At each bottom corner of the welded base of a 1,150 kg battery cabinet, a plate passes the push of a screw-in foot into the frame: 2.8 kN of weight, and 1.4 kN sideways at the floor when the cabinet is shoved. Measured from the frame's outer corner, the foot's axis is at 21 x 21 mm; its threaded seat rests on the plate with a 28 mm shoulder and passes through it with a 23.7 mm spigot. A square tube post, 40 mm with 3 mm walls, stands on the plate from 2 to 42 mm both ways, two rails 40 mm wide start at 42 mm and run along the outer edges, and an upright of 2 mm sheet stands on both edges outside the post. The cabinet is used indoors, and 4,000 plates are needed a year.

Everything at this corner meets on one flat face, so the part is a laser-cut plate without bends. S235 suits it because seat, post and rails are all welded to it; zinc plating follows on the finished base, since welding would burn off an earlier coating.

- **Thickness 5 mm.** The seat's shoulder ends only 2 to 4 mm from the nearest points of the post's inner walls. The weight crosses that short gap and does not have to bend a wide plate. The sideways push does bend it, and sets the thickness. With the foot screwed out 25 mm for levelling, the push acts 120 mm below the plate; its 168 Nm and the weight load the shoulder's edge with up to 305 N per mm. Across the 4 mm gap, with the plate held on both sides of it, that makes about 146 MPa, and S235 yields at 235 MPa. A 3 mm plate would reach about 410 MPa. The seat's designer is asked for a spigot 5 mm long, which ends flush with the plate's underside, and the foot's designer for a body 75.5 mm high, 2 mm less than now, to leave room for its lock nut.
- **78 x 78 mm.** The rails start at 42 mm, so each lies on the plate for 36 mm, which gives length for the welds.
- **Inner corner cut off by 30 mm.** Nothing stands there. The edges left at the rails are 48 mm long, 8 mm more than a rail is wide, and that ledge takes a weld.
- **Hole 24 mm.** It locates the 23.7 mm spigot with 0.3 mm of play.

The corners are rounded to 2 mm.

The part in FreeCAD (millimetres):

```python
"""Foot plate. The origin is on the foot's axis, in the upper face; the frame's outer corner is at x = y = -21."""

import FreeCAD as App
import Part
from FreeCAD import Vector

SKIN = 1.5
FOOT_PLATE, FOOT_PLATE_T, FOOT_PLATE_CUT = 78, 5, 30
FOOT_D = 45
FOOT_INSET = FOOT_D / 2 - SKIN  # from the frame's corner
SEAT_HOLE = 24

low = -FOOT_INSET
high = low + FOOT_PLATE
bottom = -FOOT_PLATE_T

outline = Part.makePolygon([
    Vector(low, low, bottom),
    Vector(high, low, bottom),
    Vector(high, high - FOOT_PLATE_CUT, bottom),
    Vector(high - FOOT_PLATE_CUT, high, bottom),
    Vector(low, high, bottom),
    Vector(low, low, bottom),
])
plate = Part.Face(outline).extrude(Vector(0, 0, FOOT_PLATE_T))
corners = [e for e in plate.Edges if e.BoundBox.ZLength > FOOT_PLATE_T / 2]
plate = plate.makeFillet(2, corners)
plate = plate.cut(Part.makeCylinder(SEAT_HOLE / 2, FOOT_PLATE_T + 2, Vector(0, 0, bottom - 1)))

result = plate
Part.show(result)
```
